- A centrifuge basket hangs on two spherical bearings. At one of them, a pair of these parts fills the space between the bearing's ball and a smaller pin, and limits sideways play.
- Ball: 80 mm bore, 55 mm wide. Pin: 69.97 mm, fixed in a fork, and slid in last.
- Fork cheeks: 39 mm each side of the ball's centre plane when the basket is central.
- The ball must be able to shift 2 mm each way along the pin, then stop.
- A fixed ring of 110 mm bore surrounds the space beside the ball.
- The pair passes 490 kN from ball to pin, across the axis.
- The parts must stay in the ball while the basket is lifted into the fork.
- Six a year.

I turn a collared sleeve from C45, one for each side of the ball. The neck is 80.03 mm, a light press in the 80 mm bore, so the pair stays put during lifting. At 27 mm long, two necks nearly meet inside the 55 mm ball and leave 1 mm between them.

The bore is turned to 70.06 mm, 0.09 mm over the pin. The press closes it by about 0.02 mm in the neck, which leaves the pin about 0.07 mm to slide. The load presses on 70 × 54 mm of neck: 490 kN makes about 130 MPa, which C45 bears without hardening.

From ball face to cheek there are 39 − 27.5 = 11.5 mm. The collar takes 9.5 mm, and the remaining 2 mm is the float. Its 90 mm diameter stops it against the ball's face and clears the surrounding ring by 10 mm. A 2 mm chamfer on the outer edge leads it into the fork.

The model, in CadQuery:

```python
"""Floating spacer."""

import cadquery as cq

SLOT_W = 78
PIN_D = 70
PIVOT_BEARING = (80, 120, 55, 45)  # spherical plain bearing GE 80
COLLAR_D = 90
COLLAR_FLOAT = 2
COLLAR_NECK = (PIVOT_BEARING[0] + 0.03, 27)
PIN_WAY = PIN_D + 0.06


def spacer(play):
    """Its neck lies in the ball, below z = 0; its collar ends so far short of the fork's cheek."""
    (d, neck), collar = COLLAR_NECK, (SLOT_W - PIVOT_BEARING[2]) / 2 - play
    sleeve = cq.Workplane("XY").circle(d / 2).extrude(-neck).faces("<Z").edges().chamfer(1)
    bore_edge = cq.selectors.RadiusNthSelector(0)
    return (
        cq.Workplane("XY")
        .circle(COLLAR_D / 2)
        .extrude(collar)
        .faces("<Z").edges().chamfer(0.5)
        .faces(">Z").edges().chamfer(2)
        .union(sleeve)
        .faces(">Z").workplane(origin=(0, 0, 0)).hole(PIN_WAY)
        .faces("<Z").edges(bore_edge).chamfer(0.5)
        .faces(">Z").edges(bore_edge).chamfer(1)
    )


result = spacer(COLLAR_FLOAT)
```
